This is the round wall of a wafer dryer's bowl, in which a 241 mm rotor turns at up to 2,800 rpm amid deionised water and warm nitrogen. Take the bowl's axis and the front of its 3 mm face plate as datum, with angles anticlockwise from the right, seen from the front. The wall joins the face plate's back and a 317 mm back plate 246 mm behind the datum, and must clear a 295 mm mouth ring. Along its whole length it opens into a drain trough, 69.5 mm wide inside, centred at −79°. Through it pass:
- at 31°, eight M8 nozzles from 44 mm back, 22.5 mm apart, whose heads stand 10 mm inward and need 15 mm to the rotor;
- at 135°, two 12 mm gas ways, 86 and 108 mm back;
- at 60°, a 6.35 mm tube, 190 mm back.

Water and wafers share this space, so the wall is 316L, which can be welded and polished. I laser-cut a 2 mm blank of about 895 × 243 mm with every hole in it, then roll it. Drilling a finished cylinder would need a jig for each angle.

The bore is 305 mm. That clears the mouth ring by 5 mm all round and leaves about 22 mm between nozzle heads and rotor. The outside, 309 mm, leaves a 4 mm ledge on the back plate for the weld.

The cylinder stops 26° short of closing. The gap matches the trough, so water leaves along the whole length, and the sheet's two edges are welded to the trough, not to each other. Nozzle holes are 8.4 mm and the tube's hole 6.5 mm.

The part in FreeCAD (millimetres):

```python
"""Bowl shell. Rolled sheet, open along the drain channel.

z, or w in the names below, runs forward along the bowl's axis from the front of the face plate; x points right.
"""

from math import cos, radians, sin
import FreeCAD as App
import Part
from FreeCAD import Vector

Z = Vector(0, 0, 1)
FACE_T = 3
BOWL_D, SHELL_T, BOWL_DEPTH = 305, 2, 246
BOWL_R = BOWL_D / 2
CHANNEL_TURN = 11
CHANNEL_HALF_ANGLE = 13
WATER_ANGLE = 31
NOZZLE_COUNT = 8
NOZZLE_FIRST_W = -44
NOZZLE_PITCH = 22.5
NOZZLE_THREAD = 8
NOZZLE_HOLE = NOZZLE_THREAD + 0.4
NOZZLE_W = [NOZZLE_FIRST_W - k * NOZZLE_PITCH for k in range(NOZZLE_COUNT)]
GAS_ANGLE, GAS_W, GAS_HOLE_X, GAS_HOLE_D = 135, -97, 11, 12
PURGE_ANGLE = 60
PURGE_W = -190
PURGE_D = 6.35
SHELL_HOLES = ((WATER_ANGLE, NOZZLE_HOLE, NOZZLE_W), (GAS_ANGLE, GAS_HOLE_D, [GAS_W - GAS_HOLE_X, GAS_W + GAS_HOLE_X]),
               (PURGE_ANGLE, PURGE_D + 0.15, [PURGE_W]))


def on_shell(angle, radius, w):
    """A place on the bowl's wall and the direction outward from it."""
    out = Vector(cos(radians(angle)), sin(radians(angle)), 0)
    return out * radius + Z * w, out


profile = Part.Face(Part.makePolygon([
    Vector(BOWL_R, 0, -BOWL_DEPTH),
    Vector(BOWL_R, 0, -FACE_T),
    Vector(BOWL_R + SHELL_T, 0, -FACE_T),
    Vector(BOWL_R + SHELL_T, 0, -BOWL_DEPTH),
    Vector(BOWL_R, 0, -BOWL_DEPTH),
]))
profile.rotate(Vector(0, 0, 0), Z, CHANNEL_TURN + CHANNEL_HALF_ANGLE - 90)
shell = profile.revolve(Vector(0, 0, 0), Z, 360 - 2 * CHANNEL_HALF_ANGLE)

for angle, d, places in SHELL_HOLES:
    for w in places:
        start, out = on_shell(angle, BOWL_R - 2 * SHELL_T, w)
        shell = shell.cut(Part.makeCylinder(d / 2, 4 * SHELL_T, start, out))

result = shell
Part.show(result)
```
